Design the forearm of a 3 kg desktop robot, from the elbow's roll joint to the wrist's pitch axis, which is the datum. At the elbow end it goes over a spigot 37.96 mm across and 32 long, whose rear end lies 131.5 mm back, 0.5 ahead of the elbow's fixed neck, with M2.5 threads 25° to each side of bottom at 125.5 and 105.5; a 4.5 mm cable enters on top at 114 by a guide for a 7 mm hole. At the wrist it holds a drive 47 mm across and 56 long, put in from the right, by six M2.5 threads and two 3 mm dowels on a 20.5 mm radius in its face, 28.5 left of centre, while the turning wrist leaves 29.7 mm round the axis and 31.5 to the left; a snap cap with a 52.7 mm spigot, a 3.7 mm round key 25.8 ahead of the axis and catches round the drive closes the right side at 25.5. The cable's wires, 2.6 mm across, go on to the drive's right end. The drive's output is a 24.6 mm hub with a stop lug, 8 mm wide and reaching 16.6 from the axis, which points up when the wrist is straight; the wrist turns 90° each way, and its stop lies 3° beyond. The worst load is 69 N, 98 mm ahead of the axis, and 400 are made a year.

One piece of 6061, milled outside and bored from two directions, avoids a joint between tube and wrist.

The tube is 42 mm outside and 36 inside, so the cable can coil in it. Where the spigot ends, bending is 69 N x 0.1975 m = 14 N m, and 14,000 / 3,350 gives 4 MPa. Over the spigot the wall is 2 mm, of which the sunk M2.5 heads take 1.55.

From 48 mm behind the axis the tube swells into a wrist 58 mm across, 0.7 clear of what turns round it. Its bore is 53 mm from the open side, which gives the cap's catches room round the drive. The last 8.5 mm narrow to 47.06 and centre the drive. A 2.5 mm end wall takes the screws and dowels, and its arc-shaped window stops the joint just past ±90°.

A small round notch in the edge of the open bore keys the cap.

CAD program (build123d, mm):

```python
"""Forearm."""

import math
from bisect import bisect
from dataclasses import dataclass
from build123d import *

FORE = 222  # along the forearm's axis, from above the elbow's pitch axis to the wrist's (J5), which is the origin
TRAVEL = {"J1": (-150, 150), "J2": (0, 190), "J3": (0, 180), "J4": (-150, 150), "J5": (-90, 90), "J6": (-150, 150)}  # from folded
SLIP = 0.02
PILOT = 0.06
LEAD = 0.3  # lead-in chamfer
SEAM = 0.5  # between links that turn on each other
SUNK = 0.2  # screws under a curved face or a seating one
CLEAR = {1.6: 1.8, 2: 2.2, 2.5: 2.9, 3: 3.4, 4: 4.5}
FLAT_HEAD = {1.6: 3, 2: 4.48, 2.5: 5.6, 3: 6.72, 4: 8.96}  # ISO 10642; M1.6 to DIN 965
HEAD_RIM = {1.6: 0.26}  # above the cone
WALL = 2.5  # of the flange that a drive is screwed to
CLAMP = 2.5
WEB = 1.5  # end plates, lid and bearing shoulder
LIP = 0.8
WAVE_WASHER = (12.8, 14.6, 0.15, 0.7)  # bore, outside, sheet, working height; 1.5 high when free
STACK = 10  # stator laminations
BOARD_ROOM = 3.3  # on each side of the driver board
BOARD_T = 1.2
MAGNET_T = 1.5
MAGNET_GAP = 0.3
CARRIER_T, GEAR_GAP = 1.2, 0.2
CASE_DOWEL = (3, 12)
LUG_CORNER = 1.4
STOP_ANGLE = -90
OVERRUN = 3
POLE_H = 3.4
OUTER_POLE_W = 0.8
BRAKE_GAP = 0.2
ARMATURE_T = 0.8
WEAR_ROOM = 0.2


@dataclass(frozen=True)
class Drive:
    """One size of joint drive."""

    name: str
    od: float
    stator: float
    gap_d: float  # stator's inner diameter
    rotor_bore: float
    winding: float  # height of an end winding
    band: float  # length of the case's rear seat
    bearing: tuple  # crossed roller: bore, outside, width, rollers' circle, roller
    seal: float  # O-ring's bore, 1 mm cord
    mount_r: float
    mounts: int
    output_r: float
    outputs: int  # two of them are dowels
    output_m: float
    dowel: tuple  # length, foot
    lug: tuple  # the output flange's stop lug: radius, width
    support: tuple  # ball bearing on the stub of J2 or J3
    key_angles: tuple  # the case's two dowels, unevenly set
    gears: str
    module: float
    stages: tuple  # planetary, from the output back to the motor: sun's teeth, planets, face width
    rating: tuple  # rated and peak N m, degrees a second
    brake: tuple  # bore and width of its inner pole, the armature's bore, springs

    ring = property(lambda s: s.stator - 2)
    ring_pitch = property(lambda s: s.ring - 4)
    ratios = property(lambda s: [round(1 + s.ring_pitch / (s.module * teeth), 4) for teeth, _, _ in s.stages])
    gear_length = property(lambda s: round(sum(face + CARRIER_T + 2 * GEAR_GAP for _, _, face in s.stages), 1))
    hub = property(lambda s: s.seal + 1.6)
    opening = property(lambda s: s.hub + 0.8)
    window = property(lambda s: 2 * s.lug[0] + 0.6)
    lid_r = property(lambda s: s.stator / 2 + 1.6)
    bearing_back = property(lambda s: -CLAMP - s.bearing[2])
    gear_front = property(lambda s: s.bearing_back - WEB)
    gear_back = property(lambda s: s.gear_front - s.gear_length)
    gear_middle = property(lambda s: s.gear_front - s.gear_length / 2)
    stack_front = property(lambda s: s.gear_back - WEB - 0.5 - s.winding)
    stack_back = property(lambda s: s.stack_front - STACK)
    plate_back = property(lambda s: s.stack_back - s.winding - 0.5 - WEB)
    rear_bearing = property(lambda s: s.plate_back + LIP + WAVE_WASHER[3])
    shaft_front = property(lambda s: s.gear_back - 0.2)
    shaft_end = property(lambda s: s.plate_back - MAGNET_GAP - MAGNET_T)
    board_front = property(lambda s: s.plate_back - BOARD_ROOM)
    board_back = property(lambda s: s.board_front - BOARD_T)
    case_back = property(lambda s: s.board_back - BOARD_ROOM)
    back = property(lambda s: s.case_back - WEB)
    pole_face = property(lambda s: s.gear_back - POLE_H)
    armature_back = property(lambda s: s.pole_face - BRAKE_GAP - ARMATURE_T)
    lining_front = property(lambda s: s.armature_back - WEAR_ROOM)
    lining_d = property(lambda s: s.gap_d - 1)  # it passes the stator with the rotor
    coil_pocket = property(lambda s: (s.brake[0] + 2 * s.brake[1], s.gap_d + 0.4))
    brake_d = property(lambda s: s.coil_pocket[1] + 2 * OUTER_POLE_W)
    spring_spots = property(lambda s: ring_of((s.brake[0] + s.brake[1]) / 2, s.brake[3], 180 / s.brake[3]))
    mount_spots = property(lambda s: ring_of(s.mount_r, s.mounts, 180 / s.mounts))
    clamp_spots = property(lambda s: ring_of(s.mount_r, 2))
    key_spots = property(lambda s: [Rot(0, 0, a) * Pos(s.mount_r, 0, 0) for a in s.key_angles])
    dowel_spots = property(lambda s: ring_of(s.output_r, 2))
    screw_spots = property(lambda s: [at for k, at in enumerate(ring_of(s.output_r, s.outputs)) if k % (s.outputs // 2)])
    lid_spots = property(lambda s: ring_of(s.lid_r, 8, 22.5))  # every other one is for the lid, the rest for what mounts behind it
    lock_spots = property(lambda s: [Rot(0, 0, a) * Pos(s.od / 2, 0, s.gear_middle) * Rot(0, 90, 0) for a in range(0, 360, 90)])


SMALL = Drive("Small", 47, 40, 25.5, 17, 3.6, 8, (20, 36, 8, 27.7, 3), 23, 20.5, 6, 7.25, 6, 3, (14, -8), (16.6, 8), (20, 27, 4), (60, 300),
              "Wrist", 0.4, ((25, 5, 4.2), (29, 3, 2.5), (29, 3, 2)), (7.2, 15, 300), (15, 1.9, 15.6, 3))
FORK = 31.5  # inner face of the turning wrist's cheek, left of centre
SIDE = FORK - SEAM  # the forearm's left face
NECK_END, FOREARM_R = 90, 21
TUBE_BORE_D, TUBE_SEAT, TUBE_SEAT_L = 36, 38, 32
TUBE_SCREWS, TUBE_SCREW_X = (-25, 25), (96.5, 116.5)  # under the forearm
LOOP_X, LOOP_SEAT, LOOP_HOLE = 108, 20.2, 7  # where the roll cable enters the forearm
WRIST_R, WRIST_Y = 29, 25.5
WRIST_BORE, WRIST_WAY_X = 53, 25.3
CAP_KEY = 4
CAP_KEY_R = 25.8
CAP_KEY_DEPTH = 4
FOREARM_ROWS = [(NECK_END + SEAM - FORE, FOREARM_R, FOREARM_R), (-48, FOREARM_R, FOREARM_R), (-38, 21.8, 21.8), (-28, 23.6, 24), (-18, 24.6, 26.6), (-8, 24.6, 28.1), (-2, 24.6, 28.3)]  # x, half width, half height


def facing(origin, z, x):
    return Location(Plane(origin, x_dir=x, z_dir=z))


def ring_of(radius, count, start=0):
    return [Rot(0, 0, start + 360 * k / count) * Pos(radius, 0, 0) for k in range(count)]


def lifted(spots, z, turn=Location()):
    return [Pos(0, 0, z) * at * turn for at in spots]


FLIP = Rot(180, 0, 0)
PITCH_FACE = facing((0, SIDE - WALL, 0), (0, 1, 0), (1, 0, 0))  # the wrist drive's mounting face, from its axis
CLOCK = {"J1": 180, "J2": 90, "J3": -75, "J4": 0, "J5": 180, "J6": 0}  # turns each case's notch toward its cable
TUBE_SPOTS = [Rot(a, 0, 0) * Pos(x, 0, SUNK - FOREARM_R) * FLIP for x in TUBE_SCREW_X for a in TUBE_SCREWS]


def section(points):
    """The half section (radius, z) of a round piece; a third number chamfers that corner."""
    corners = []
    for k, (r, z, *ease) in enumerate(points):
        here = Vector(r, 0, z)
        beside = [Vector(p[0], 0, p[1]) for p in (points[k - 1], points[(k + 1) % len(points)])]
        corners += [here + (p - here).normalized() * ease[0] for p in beside] if ease else [here]
    return Face(Wire.make_polygon(corners))


def turned(points, mode=Mode.ADD):
    add(Solid.revolve(section(points), 360, Axis.Z), mode=mode)


def drilled(d, depth, point=False):
    turned([(0, 0), (d / 2, 0), (d / 2, -depth), (0, -depth - 0.3 * d * point)], Mode.SUBTRACT)


def bored(d, depth):
    """A seat with its lead-in."""
    turned([(0, 0), (d / 2 + LEAD, 0), (d / 2, -LEAD), (d / 2, -depth), (0, -depth)], Mode.SUBTRACT)


def countersunk(m, depth):
    head, hole = FLAT_HEAD[m] / 2 + HEAD_RIM.get(m, 0), CLEAR[m] / 2
    turned([(0, 0.5), (head + 0.5, 0.5), (hole, hole - head), (hole, -depth), (0, -depth)], Mode.SUBTRACT)


def stop_window(s, joint):
    """The opening for a drive's hub, widened to the arc that its stop lug sweeps."""
    low, high = (STOP_ANGLE + end + side * OVERRUN for end, side in zip(TRAVEL[joint], (-1, 1)))
    near, far, half = s.hub / 2 - 2, s.window, s.lug[1] / 2
    corners = [(low, near, -half), (low, far, -half), *((low + (high - low) * k / 6, far, 0) for k in range(1, 6)), (high, far, half), (high, near, half)]
    with BuildSketch() as window:
        Polygon((0, 0), *(Vector(x, y).rotate(Axis.Z, angle) for angle, x, y in corners), align=None)
        Circle(s.window / 2, mode=Mode.INTERSECT)
        fillet([v for v in window.vertices() if math.hypot(v.X, v.Y) > s.lug[0] and abs(v.Y) > 0.01], LUG_CORNER)
        Circle(s.opening / 2)
    return window.sketch


def drive_flange(s, joint, face):
    """Window, screw holes and dowel holes in the wall that carries a drive."""
    extrude(face * stop_window(s, joint), WALL, dir=Plane(face).z_dir, mode=Mode.SUBTRACT)
    with Locations([face * Rot(0, 0, CLOCK[joint]) * at for at in lifted(s.mount_spots, WALL)]):
        countersunk(2.5, WALL)
    with Locations([face * Rot(0, 0, CLOCK[joint]) * at for at in lifted(s.key_spots, WALL)]):
        drilled(CASE_DOWEL[0] + SLIP, WALL)


def even(rows, count):
    """Rows at even steps, on curves that pass through the given ones and never overshoot them."""
    rates = [[(v - u) / (b[0] - a[0]) for u, v in zip(a, b)] for a, b in zip(rows, rows[1:])]
    slopes = [rates[0], *([2 * p * q / (p + q) if p * q > 0 else 0 for p, q in zip(a, b)] for a, b in zip(rates, rates[1:])), rates[-1]]
    out = []
    for i in range(count):
        x = rows[0][0] + (rows[-1][0] - rows[0][0]) * i / (count - 1)
        k = min(bisect([r[0] for r in rows], x), len(rows) - 1) - 1
        h = rows[k + 1][0] - rows[k][0]
        t = (x - rows[k][0]) / h
        out.append([(1 + 2 * t) * (1 - t) ** 2 * a + t * (1 - t) ** 2 * h * p + t * t * (3 - 2 * t) * b + t * t * (t - 1) * h * q for a, b, p, q in zip(rows[k], rows[k + 1], slopes[k], slopes[k + 1])])
    return out


def oval(place, left, right, low, high, fullness):
    """Four conic quarters, from the bottom round by the right; fullness 1 is an ellipse, more is squarer."""
    quarters = [((0, -low), (right, -low), (right, 0)), ((right, 0), (right, high), (0, high)), ((0, high), (-left, high), (-left, 0)), ((-left, 0), (-left, -low), (0, -low))]
    return Wire([Edge.make_bezier(*(place(*p) for p in q), weights=[1, math.sqrt(0.5) * f, 1]) for q, f in zip(quarters, fullness)])


root = NECK_END + SEAM - FORE
with BuildPart() as forearm:
    add(Solid.make_loft([oval(lambda u, v: (x, u, v), w, w, h, h, [1] * 4) for x, w, h in even(FOREARM_ROWS, 22)]))
    with Locations(Rot(-90, 0, 0)):
        turned([(0, -WRIST_Y), (WRIST_R, -WRIST_Y), (WRIST_R, WRIST_Y), (SMALL.od / 2 + 0.8, SIDE), (0, SIDE)])
    with Locations(facing((0, -WRIST_Y, 0), (0, -1, 0), (1, 0, 0))):
        bored(WRIST_BORE, WRIST_Y + 20)
        drilled(SMALL.od + PILOT, WRIST_Y + SIDE - WALL)
    drive_flange(SMALL, "J5", PITCH_FACE)
    with Locations(facing((root, 0, 0), (-1, 0, 0), (0, 0, 1))):
        bored(TUBE_SEAT, TUBE_SEAT_L)
        drilled(TUBE_BORE_D, -root - 10)
    with Locations(facing((-WRIST_WAY_X, -WRIST_Y, 0), (0, -1, 0), (1, 0, 0))):
        drilled(5, 12)  # for the cable's wires, from the tube to the drive's right end
    with Locations(facing((CAP_KEY_R, -WRIST_Y, 0), (0, -1, 0), (1, 0, 0))):
        drilled(CAP_KEY, CAP_KEY_DEPTH)
    with Locations([Pos(-FORE, 0, 0) * at for at in TUBE_SPOTS]):
        countersunk(2.5, 3)
    with Locations((LOOP_X - FORE, 0, LOOP_SEAT + 2)):
        drilled(11, 2)
        drilled(LOOP_HOLE, 7)

result = forearm.part
```
